Joins a right-hand drone arm to its folding pivot. Datum: tube axis beside the pivot; the open arm runs toward −x, the tail is +y, z up, mm.
- Arm: carbon tube 16 × 14, inner end at x = 4. Wires leave its bore. A horizontal 2.55 cross hole at x = −22 takes a 2.5 × 20 dowel that fixes its rotation.
- Pivot: 6.95 post at (0, 13) between plates 26 apart. A 1 mm rubber washer above and below is squeezed by a fifth.
- Stop: 7 mm post at (−33, −11.7) stands 0.2 clear of the open tube and must be able to touch it.
- Latch: 3.96 sprung pin at (−44, 13) stands 4 above the lower plate and retracts 4.5. It must engage by itself as the arm opens.
- The arm folds up to 90° toward the tail.
- Load: 29 N upward, 335 from the pivot.
- No play between tube and block.
- 400 a year.

Two rings 45 mm apart hold the tube, joined by a spine on the pivot side. The other side stays open, so the stop post reaches the tube between them. The thrust puts 29 × 335 / 45 = 216 N on the outer ring. The 4 × 24.4 mm spine carries this at about 22 MPa in bending and some 20 MPa in twist, well within 6061-T6. Milling suits the bores and 400 pieces.

Both rings are slit 1 mm and pinched by sunk M3 screws, which close the 16.05 mm bore on the tube. A shoulder stops the tube's end and leaves a 14 mm hole for the wires. The dowel presses into the spine.

The height is 26 − 2 × 0.8 = 24.4 mm, so the washers brake the fold. The pivot bore is 7 mm.

Underneath, a sloping groove, about 3 mm deep where the pin enters, pushes the pin down as the arm opens. The pin then springs into a 5 × 4.05 mm slot. The slot points at the pivot, so small errors in radius don't matter.

The part in FreeCAD (millimetres):

```python
"""Right root block."""

import math
import FreeCAD as App
import Part
from FreeCAD import Vector

M3_CLEAR = 3.4
TUBE_D = 16
TUBE_BORE = 14
TUBE_IN = 339
POST_D = 7
PIVOT_IN = 335
ROOT_SPAN = 13
ROOT_H, ROOT_RINGS, ROOT_SPINE, ROOT_FILLET, ROOT_PLAY = 24.4, [(0, 11), (45, 10)], 4, 4.5, 0.05  # rings: at, thickness
SLIT, SINK_D, SINK, LEAD_IN = 1, 6, 3.5, 0.4
DOWEL_D = 2.5
DOWEL_AT = 22
DOWEL_GRIP = 0.02
LOCK_AT = 44
LOCK_SLOT, LOCK_DEPTH = (5, 4.05), 4
RAMP_D, RAMP_ANGLES, RAMP_DEPTH = 8, (9, 32), 4.2  # over these angles of the fold the ramp pushes the plunger's pin down

X, Y, Z = Vector(1, 0, 0), Vector(0, 1, 0), Vector(0, 0, 1)


def polar(radius, angle):
    return radius * math.cos(math.radians(angle)), radius * math.sin(math.radians(angle))


def lead_in(diameter, mouth, axis):
    """The chamfer at a hole's mouth, which opens along the axis."""
    return Part.makeCone(diameter / 2, diameter / 2 + LEAD_IN, LEAD_IN, mouth - axis * LEAD_IN, axis)


def ramp_line():
    """The way of the ball end's centre along the ramp under the left root block, from beyond its deep end to beyond its run-out."""
    shallow, deep = (Vector(*polar(LOCK_AT, -angle), depth) + Vector(0, ROOT_SPAN, -(ROOT_H + RAMP_D) / 2) for angle, depth in zip(RAMP_ANGLES, (0, RAMP_DEPTH)))
    along = (shallow - deep).normalize()
    return deep - along * (RAMP_D / 2), shallow + along * (RAMP_D / 4)


def fillet_arc(centre, start, end):
    middle = centre + ((start - centre) + (end - centre)).normalize() * ROOT_FILLET
    return Part.Arc(start, middle, end).toShape()


def root_plan():
    (x1, inner), (x2, outer) = ROOT_RINGS
    r1, r2, r = inner / 2, outer / 2, ROOT_FILLET
    top, bottom = ROOT_SPAN, ROOT_SPAN - ROOT_SPINE

    # fillets between the round ends of the rings and the top of the spine
    c1 = Vector(x1 + math.sqrt((r1 + r) ** 2 - r ** 2), top + r, 0)
    c2 = Vector(x2 - math.sqrt((r2 + r) ** 2 - r ** 2), top + r, 0)
    end1, end2 = Vector(x1, top, 0), Vector(x2, top, 0)
    t1 = end1 + (c1 - end1) * (r1 / (r1 + r))
    t2 = end2 + (c2 - end2) * (r2 / (r2 + r))
    s1, s2 = Vector(c1.x, top, 0), Vector(c2.x, top, 0)

    # fillets between the sides of the rings and the bottom of the spine
    a1, b1 = Vector(x1 + r1, bottom - r, 0), Vector(x1 + r1 + r, bottom, 0)
    a2, b2 = Vector(x2 - r2, bottom - r, 0), Vector(x2 - r2 - r, bottom, 0)

    p1, p2 = Vector(x1 - r1, -ROOT_SPAN, 0), Vector(x1 + r1, -ROOT_SPAN, 0)
    p3, p4 = Vector(x2 - r2, -ROOT_SPAN, 0), Vector(x2 + r2, -ROOT_SPAN, 0)
    p5, p6 = Vector(x2 + r2, top, 0), Vector(x1 - r1, top, 0)
    edges = [
        Part.Arc(p1, Vector(x1, -ROOT_SPAN - r1, 0), p2).toShape(),
        Part.LineSegment(p2, a1).toShape(),
        fillet_arc(Vector(b1.x, a1.y, 0), a1, b1),
        Part.LineSegment(b1, b2).toShape(),
        fillet_arc(Vector(b2.x, a2.y, 0), b2, a2),
        Part.LineSegment(a2, p3).toShape(),
        Part.Arc(p3, Vector(x2, -ROOT_SPAN - r2, 0), p4).toShape(),
        Part.LineSegment(p4, p5).toShape(),
        Part.Arc(p5, Vector(x2, top + r2, 0), t2).toShape(),
        fillet_arc(c2, t2, s2),
        Part.LineSegment(s2, s1).toShape(),
        fillet_arc(c1, s1, t1),
        Part.Arc(t1, Vector(x1, top + r1, 0), p6).toShape(),
        Part.LineSegment(p6, p1).toShape(),
    ]
    return Part.Face(Part.Wire(edges))


def make_lock_slot():
    length, width = LOCK_SLOT
    r, half = width / 2, (length - width) / 2
    z = -ROOT_H / 2
    a, b = Vector(LOCK_AT - half, ROOT_SPAN - r, z), Vector(LOCK_AT + half, ROOT_SPAN - r, z)
    c, d = Vector(LOCK_AT + half, ROOT_SPAN + r, z), Vector(LOCK_AT - half, ROOT_SPAN + r, z)
    wire = Part.Wire([
        Part.LineSegment(a, b).toShape(),
        Part.Arc(b, Vector(LOCK_AT + length / 2, ROOT_SPAN, z), c).toShape(),
        Part.LineSegment(c, d).toShape(),
        Part.Arc(d, Vector(LOCK_AT - length / 2, ROOT_SPAN, z), a).toShape(),
    ])
    return Part.Face(wire).extrude(Z * LOCK_DEPTH)


def make_left_root_block():
    """Two slit rings on a spine. The tube runs along x to a shoulder in the inner ring, which turns on the pivot; the outer one takes the plunger."""
    (_, inner), (outer_at, outer) = ROOT_RINGS
    deep, shallow = ramp_line()
    block = root_plan().extrude(Z * ROOT_H)
    block.translate(Vector(0, 0, -ROOT_H / 2))

    shoulder = PIVOT_IN - TUBE_IN
    cuts = [
        Part.makeCylinder((TUBE_D + ROOT_PLAY) / 2, outer_at + outer, Vector(shoulder, 0, 0), X),
        Part.makeCylinder(TUBE_BORE / 2, inner, Vector(shoulder - inner / 2, 0, 0), X),
        lead_in(TUBE_D + ROOT_PLAY, Vector(outer_at + outer / 2, 0, 0), X),
        Part.makeCylinder(POST_D / 2, ROOT_H, Vector(0, ROOT_SPAN, -ROOT_H / 2)),
        lead_in(POST_D, Vector(0, ROOT_SPAN, ROOT_H / 2), Z),
        lead_in(POST_D, Vector(0, ROOT_SPAN, -ROOT_H / 2), -Z),
    ]
    for at, thick in ROOT_RINGS:
        cuts += [
            Part.makeBox(thick, 2 * ROOT_SPAN, SLIT, Vector(at - thick / 2, -2 * ROOT_SPAN, -SLIT / 2)),
            Part.makeCylinder(1.5, ROOT_H, Vector(at, -ROOT_SPAN, -ROOT_H / 2)),
            Part.makeCylinder(M3_CLEAR / 2, ROOT_H, Vector(at, -ROOT_SPAN, 0)),
            Part.makeCylinder(SINK_D / 2, SINK, Vector(at, -ROOT_SPAN, ROOT_H / 2 - SINK)),
        ]
    cuts += [
        Part.makeCylinder((DOWEL_D - DOWEL_GRIP) / 2, 2 * ROOT_SPAN, Vector(DOWEL_AT, 0, 0), Y),
        make_lock_slot(),  # the slot runs toward the pivot, so that the lock needs no setting
        Part.makeCylinder(RAMP_D / 2, (shallow - deep).Length, deep, shallow - deep),
    ]
    for tool in cuts:
        block = block.cut(tool)
    return block.removeSplitter()


result = make_left_root_block().mirror(Vector(0, 0, 0), X)
Part.show(result)
```
